The body of a softener's control valve routes water between house, tank and drain. Origin: piston axis over the tank's centre; x right as seen from behind, y front, z up; mm.

- Piston seals: 37 bore, open at y 78; seals at y 40, 16, 0, −16, −32; end ring's seat at −35.9.
- Rooms between them, from the front: drain, tank top, inlet, outlet, riser, drain.
- House spigots: x −30 (inlet) and 30, mouths at y −80; 28.6 bore, 18 deep, 46 rims.
- Welded flange below: 83 across at z −26; walls at y 16 and, behind it, x ±12.25.
- Brine valve: 13 sleeve, x 36, y 42 to 78.
- Injector and screen: from x 62, 36 deep, at y 24 and 10.
- Clipped 20 mm spigots: drain, mouth x −70, y 52; brine, mouth x 80, y 57.
- Drive: on face y 78; screws at (x, z) (0, ±24.5), (36, ±12.5).
- 6.9 bar drinking water; 20,000 yearly.

So many passages in one piece only pay if a mould forms them all. I use 30% glass-filled polypropylene and make every passage straight and open to one side, so that slides can draw out.

The house channels run beside the barrel, and windows cut from below join them to the bore. The rooms below them stay open for the flange that is welded on later. Round the seals the barrel's wall is 3.1 mm at its thinnest, so 6.9 bar gives 0.69 × 18.5 / 3.1 = 4.1 MPa away from the windows.

The bore must be parallel for the seals, so it is moulded with draft and then machined to 37 mm. A 20° cone, 3.5 mm deep, leads the seals in. The injector's bores widen outward in steps of 9, 10 and 11 mm, and its O-rings pass the cross holes without touching. A flange 130 mm wide and 60 mm high at the front carries the drive, with screw bosses behind it.

CAD program (FreeCAD, mm):

```python
"""Valve body."""

import math
import FreeCAD as App
import Part
from FreeCAD import Vector

WALL = 3.5
BORE, BORE_REAR, BARREL = 37, 27, 44.4
LEAD_IN, BORE_LEAD, SLEEVE_LEAD = 20, 3.5, 2.4  # angle and depths of the cones that lead the seals in
SEALS = (40, 16, 0, -16, -32)  # between drain, tank top, inlet, outlet, riser and drain
SEAL_T = 3
SPACER_RING = 1.5
SPACER_RIDGE_H = 0.85
BORE_STEP, BORE_END, FRONT = SEALS[-1] - SEAL_T / 2 - SPACER_RING - SPACER_RIDGE_H, -48.5, 78
PORT_X, PORT_Y, PORT_RIM = 30, -80, 46  # a yoke's clips hook behind the rims
PORT_SOCKET, PORT_DEPTH, CHANNEL = 28.6, 18, 25  # takes a yoke's spigot with a size 119 O-ring
CHANNEL_ENDS = {-PORT_X: 13.5, PORT_X: 1.5}  # inlet, outlet
WINDOWS = ((0, 27, 28, 14, -8), (0, -24, 20, 11, -8), (-24.25, 8, 19.5, 11, 7.5), (24.25, -8, 19.5, 11, 7.5))  # x, y, length, width, top
SKIRT_D, SKIRT_WALL, RIB_X, WELD_Z = 83, 3.2, 12.25, -26  # rooms under the body
FILLET = 1.5  # upright corners of rooms and windows
FACE_X, FACE_H = (-64, 66), 60  # the flange that carries the back plate
SCREEN_Y, INJECTOR_Y, INJECTOR_BORE, INJECTOR_X, INJECTOR_STEP = 10, 24, 10, (26, 62), 5  # the bores step down by 1, so that the O-rings pass the cross holes without touching
INJECTOR_SCREW_Z = 11
CROSSWAY = 8
BLOCK_Y, INJECTOR_L = (SCREEN_Y + INJECTOR_Y) / 2, INJECTOR_X[1] - INJECTOR_X[0]
STEM_X, SLEEVE_BORE, SLEEVE_Y, SLEEVE_STEP, SLEEVE_KEY = 36, 13, 42, 8, 2.4  # brine valve
HEAD_SCREWS = ((0, 24.5), (0, -24.5), (STEM_X, 12.5), (STEM_X, -12.5))  # x, z
DRAIN_X, DRAIN_Y, BRINE_PORT_X, BRINE_PORT_Y = 70, 52, 80, 57
SPIGOT_BORE = 20
SPIGOT_L = 22
COLLAR_BORE = 22
COLLAR_L = 11
PORT_BOSS, CLIP_AT, CLIP_SPAN, CLIP_D = 28, 7, 21, 3
PX, NX, PY = Vector(1, 0, 0), Vector(-1, 0, 0), Vector(0, 1, 0)


def on(direction, x=0, y=0, z=0):
    return App.Placement(Vector(x, y, z), App.Rotation(Vector(0, 0, 1), direction))


def slope(length, degrees):
    return length * math.tan(math.radians(degrees))


def turn(rows, at=App.Placement()):
    """A solid of revolution through rows of (diameter, height)."""
    section = dict.fromkeys([(0, rows[0][1]), *rows, (0, rows[-1][1])])
    points = [Vector(d / 2, 0, z) for d, z in section]
    face = Part.Face(Part.makePolygon(points + points[:1]))
    solid = face.revolve(Vector(0, 0, 0), Vector(0, 0, 1), 360)
    solid.Placement = at
    return solid


def post(d, start, end, at=App.Placement(), draft=0):
    """A round boss or hole that narrows from start to end by its draft."""
    return turn([(d, start), (d - 2 * slope(abs(end - start), draft), end)], at)


def slot(a, b, width, push):
    """A bar with round ends about a and b, extruded by push."""
    along = (b - a).normalize() * (width / 2)
    across = along.cross(push).normalize() * (width / 2)
    outline = Part.Wire([
        Part.Arc(b + across, b + along, b - across).toShape(),
        Part.LineSegment(b - across, a - across).toShape(),
        Part.Arc(a - across, a - along, a + across).toShape(),
        Part.LineSegment(a + across, b + across).toShape(),
    ])
    return Part.Face(outline).extrude(push)


def hollow(core, top):
    """A room or window from the weld up to top, its core grown by the fillet and narrowed by the draft."""
    sections = []
    for z, radius in ((WELD_Z, FILLET), (top, FILLET - slope(top - WELD_Z, 0.6))):
        sections.append(core.OuterWire.makeOffset2D(radius).translated(Vector(0, 0, z)))
    return Part.makeLoft(sections, True, True)


def rooms():
    """The cores of the four rooms under the valve body: tank top, inlet, riser, outlet."""
    radius = SKIRT_D / 2 - SKIRT_WALL - FILLET
    disc = Part.Face(Part.Wire(Part.makeCircle(radius)))
    # the circle's start lies within the cross wall, so that each room keeps a single arc
    disc = disc.rotated(Vector(0, 0, 0), Vector(0, 0, 1), math.degrees(math.asin(SEALS[1] / radius)))
    wall = WALL + 2 * FILLET
    rib = WALL - 0.4 + 2 * FILLET
    disc = disc.cut(Part.makePlane(SKIRT_D, wall, Vector(-SKIRT_D / 2, SEALS[1] - wall / 2, 0)))
    for x in (-RIB_X, RIB_X):
        disc = disc.cut(Part.makePlane(rib, SKIRT_D, Vector(x - rib / 2, SEALS[1] - SKIRT_D, 0)))
    return disc.Faces


BARREL_ROWS = [(0, BORE_END - 4.5), (32.6, BORE_END - 3), (33, BORE_STEP - 3.6), (BARREL - 1.2, BORE_STEP - 3), (BARREL, 20), (BARREL, FRONT)]
SIDE_PORTS = ((on(NX, y=DRAIN_Y), DRAIN_X, 10, 10), (on(PX, y=BRINE_PORT_Y), BRINE_PORT_X, 7, STEM_X))  # axis, mouth, passage, its start


def seat(d, floor, mouth):
    """The rows of a drafted bore that is true to size half way down."""
    draft = slope(mouth - floor, 0.55)
    return [(d - draft, floor), (d + draft, mouth)]


def front_passages():
    """The main bore, the brine valve's bore and the head's screw holes."""
    room = post(BORE, FRONT, BORE_STEP, on(PY))
    room = room.fuse(post(BORE_REAR, BORE_STEP, BORE_END, on(PY), 1))
    for d, depth, x in ((BORE, BORE_LEAD, 0), (SLEEVE_BORE, SLEEVE_LEAD, STEM_X)):
        room = room.fuse(post(d + 2 * slope(depth, LEAD_IN), FRONT, FRONT - 2 * depth, on(PY, x), LEAD_IN))
    room = room.fuse(
        turn([(5.8, INJECTOR_Y), (6, 32), (11, 32), (11.2, SLEEVE_Y), *seat(SLEEVE_BORE - 1, SLEEVE_Y, SLEEVE_Y + SLEEVE_STEP),
              *seat(SLEEVE_BORE, SLEEVE_Y + SLEEVE_STEP + 1.5, FRONT)], on(PY, STEM_X))
    )
    key_w, key_h = SLEEVE_KEY + 0.1, 3.4
    key = Part.makeBox(key_w, SLEEVE_KEY, key_h, Vector(STEM_X - key_w / 2, FRONT - SLEEVE_KEY, SLEEVE_BORE / 2 - key_h / 2))
    room = room.fuse(key)
    for x, z in HEAD_SCREWS:
        room = room.fuse(post(2.8, FRONT - 13, FRONT, on(PY, x, 0, z)))
    return room


def channel(x, end):
    """The inlet or outlet, from its socket up to the barrel."""
    socket = post(PORT_SOCKET + 0.2, PORT_Y, PORT_Y + PORT_DEPTH, on(PY, x), 0.6)
    way = post(CHANNEL, PORT_Y + PORT_DEPTH, end, on(PY, x), 0.55)
    return socket.fuse(way).cut(turn(BARREL_ROWS, on(PY)))


def injector_passages():
    """The bores for screen and injector, with their screw holes."""
    room = Part.makeBox(12, INJECTOR_Y - SCREEN_Y, CROSSWAY, Vector(INJECTOR_X[1] - 12, SCREEN_Y, -CROSSWAY / 2))  # from the screen to the injector
    for y in (SCREEN_Y, INJECTOR_Y):
        room = room.fuse(
            turn([*seat(7.5, -12, 0), *seat(INJECTOR_BORE - 1, 0, INJECTOR_STEP), *seat(INJECTOR_BORE, INJECTOR_STEP + 1.5, INJECTOR_L - 14),
                  *seat(INJECTOR_BORE + 1, INJECTOR_L - 12.5, INJECTOR_L)], on(PX, INJECTOR_X[0], y))
        )
    for z in (-INJECTOR_SCREW_Z, INJECTOR_SCREW_Z):
        room = room.fuse(post(2.3, INJECTOR_X[1] - 12, INJECTOR_X[1], on(PX, y=BLOCK_Y, z=z)))
    return room


body = post(SKIRT_D + 0.2, 0, WELD_Z, draft=0.9)
for core in rooms():
    body = body.cut(hollow(core, -WALL))
body = body.fuse(turn(BARREL_ROWS, on(PY)))
for x, end in CHANNEL_ENDS.items():  # inlet and outlet
    body = body.fuse(
        turn([(PORT_RIM, PORT_Y), (PORT_RIM, PORT_Y + 3), (36, PORT_Y + 4), (36, PORT_Y + 20), (32, PORT_Y + 22), (32, end + 2.8), (0, end + 3.2)], on(PY, x))
    )
for y in (SCREEN_Y, INJECTOR_Y):
    body = body.fuse(
        turn([(13.4, 15), (13.4, 24), (15, 26), (16.6, INJECTOR_X[1] - 4), (18, INJECTOR_X[1] - 3), (18, INJECTOR_X[1])], on(PX, y=y))
    )
body = body.fuse(
    slot(Vector(INJECTOR_X[1], BLOCK_Y, -INJECTOR_SCREW_Z), Vector(INJECTOR_X[1], BLOCK_Y, INJECTOR_SCREW_Z), 7.6, Vector(-12, 0, 0))
)
body = body.fuse(turn([(13, INJECTOR_Y), (16, 29), (19, SLEEVE_Y), (20, SLEEVE_Y + SLEEVE_STEP), (20, FRONT)], on(PY, STEM_X)))  # brine valve
for axis, mouth, way, start in SIDE_PORTS:
    body = body.fuse(
        turn([(1.85 * way, start), (1.85 * way, mouth - SPIGOT_L - 4), (PORT_BOSS - 1, mouth - SPIGOT_L - 2.5), (PORT_BOSS, mouth - COLLAR_L), (PORT_BOSS, mouth)], axis)
    )
profile = [(FRONT - 3.8, 0), (FRONT - 3.2, -FACE_H / 2), (FRONT, -FACE_H / 2), (FRONT, FACE_H / 2), (FRONT - 3.2, FACE_H / 2), (FRONT - 3.8, 0)]
flange = Part.Face(Part.makePolygon([Vector(FACE_X[0], y, z) for y, z in profile])).extrude(Vector(FACE_X[1] - FACE_X[0], 0, 0))
corners = [edge for edge in flange.Edges if abs(edge.tangentAt(edge.FirstParameter).y) > 0.9999]
flange = flange.makeFillet(8, corners)
body = body.fuse(flange)
for x, z in HEAD_SCREWS[::2]:  # screw bosses
    body = body.fuse(slot(Vector(x, FRONT, -z), Vector(x, FRONT, z), 7.6, Vector(0, -13, 0)))

body = body.cut(front_passages())
for x, end in CHANNEL_ENDS.items():
    body = body.cut(channel(x, end))
body = body.cut(injector_passages())
for axis, mouth, way, start in SIDE_PORTS:
    body = body.cut(
        turn([(way - 0.8, start), (way, mouth - SPIGOT_L), *seat(SPIGOT_BORE + 0.1, mouth - SPIGOT_L, mouth - COLLAR_L - 2),
              *seat(COLLAR_BORE + 0.1, mouth - COLLAR_L, mouth)], axis)
    )
for x, y, length, width, top in WINDOWS:
    window = Part.makePlane(length - 2 * FILLET, width - 2 * FILLET, Vector(x - length / 2 + FILLET, y - width / 2 + FILLET, 0))
    body = body.cut(hollow(window, top))
for axis, mouth, _, _ in SIDE_PORTS:
    for side in (-1, 1):
        clip = axis.multVec(Vector(0, side * CLIP_SPAN / 2, mouth - CLIP_AT))
        body = body.cut(post(CLIP_D + 0.2, -15, 15, App.Placement(clip, App.Rotation())))

result = body.removeSplitter()
Part.show(result)
```
